- Turns with a belt tensioner's pivot shaft and rubs on a friction ring, which damps the arm.
- Datum: the shaft's axis, and the engine wall as height 0; forward is positive.
- Friction ring: 59 mm outside, 43 mm inside, rear face at height 4.
- Housing recess round the plate: 61.2 mm across at height 1.5, narrowing to 60.7 at height 6.
- Shaft: shoulder at height 5.8, 13.4 mm across. Behind it a hexagon, 10 mm across flats, whose end is riveted into a head 12 mm across and 1.3 mm high.
- A fixed bush flange, 22 mm across, has its rear face at height 6.7.
- Plate and rivet must stay at least 0.5 mm off the engine wall.
- Load: 580 N toward the ring, 6 N m of friction, reversing.
- Oil, spray, 120 °C. Yearly need: 60,000.

The plate has to reach a shoulder that lies further forward than its rubbing face, and hide a rivet head behind. A pressing does both: 3 mm structural steel S355, with its centre dimpled 1.8 mm forward.

The dimple seats on the shoulder at height 5.8 and leaves 0.9 mm to the bush flange. The 1.3 mm rivet head sinks into it and ends 0.5 mm inside the plate's rear face. That face runs at height 1, so plate and rivet clear the engine by at least 1 mm.

The plate is 60 mm across. It covers the friction ring fully and leaves about 0.5 mm to the recess, a narrow path for dirt. The hexagonal hole, 10 mm across flats, takes the 6 N m without relying on the rivet's grip.

It is blanked, dimpled, pierced and deburred, then phosphated. The hexagon has no lead-in, so the plate must be lined up with care.

CAD program (FreeCAD, mm):

```python
"""Rear plate. Here z = 0 is its rear face, 1 mm forward of the engine wall; z points forward."""

import math

import FreeCAD as App
import Part
from FreeCAD import Vector

PLATE_D, PLATE_RING_R, PLATE_STEP, DIMPLE_R, DIMPLE_DEPTH = 60, 15.7, 0.3, 7.3, 1.8
PLATE_T, NECK_AF = 3, 10  # a hexagon on the shaft drives the plate


def bends(points, r, offset):
    """The bends of a pressing as (start, middle, end) of each arc, at a height above its underside."""
    pts = [Vector(x, 0, z) for x, z in points]
    normals = [Vector(a.z - b.z, 0, b.x - a.x).normalize() for a, b in zip(pts, pts[1:])]
    arcs = []
    for p, n1, n2 in zip(pts[1:], normals, normals[1:]):
        side = math.copysign(r, -n1.cross(n2).y)  # positive where the bend's centre lies above
        centre = p + (n1 + n2) * (side / (1 + n1.dot(n2)))
        arcs.append([centre + n * (offset - side) for n in (n1, (n1 + n2).normalize(), n2)])
    return arcs


def dished(points, thickness, r):
    """A round pressing: its underside as (radius, height) points, bent at radius r."""
    (x0, z0), (x1, z1) = points[0], points[-1]
    inner, inner_top = Vector(x0, 0, z0), Vector(x0, 0, z0 + thickness)
    rim, rim_top = Vector(x1, 0, z1), Vector(x1, 0, z1 + thickness)
    profile = []
    last = inner
    for start, middle, end in bends(points, r, 0):
        profile += [Part.LineSegment(last, start), Part.Arc(start, middle, end)]
        last = end
    profile += [Part.LineSegment(last, rim), Part.LineSegment(rim, rim_top)]
    last = rim_top
    for start, middle, end in reversed(bends(points, r, thickness)):
        profile += [Part.LineSegment(last, end), Part.Arc(end, middle, start)]
        last = start
    profile += [Part.LineSegment(last, inner_top), Part.LineSegment(inner_top, inner)]
    wire = Part.Wire([curve.toShape() for curve in profile])
    return Part.Face(wire).revolve(Vector(0, 0, 0), Vector(0, 0, 1), 360)


def plate_form(radius):
    """The rear plate as pressed: a shallow ring step, and a dimple that sinks the rivet head."""
    return dished([(0, DIMPLE_DEPTH), (DIMPLE_R, DIMPLE_DEPTH), (DIMPLE_R + 2.5, PLATE_STEP),
                   (PLATE_RING_R - 0.5, PLATE_STEP), (PLATE_RING_R + 0.5, 0), (radius, 0)], PLATE_T, 3.5)


neck_r = NECK_AF / 2 / math.cos(math.pi / 6)
corners = [
    Vector(neck_r * math.cos(i * math.pi / 3), neck_r * math.sin(i * math.pi / 3), 0)
    for i in range(6)
]
neck = Part.Face(Part.makePolygon(corners + corners[:1])).extrude(Vector(0, 0, DIMPLE_DEPTH + PLATE_T))
plate = plate_form(PLATE_D / 2).cut(neck)

result = plate
Part.show(result)
```
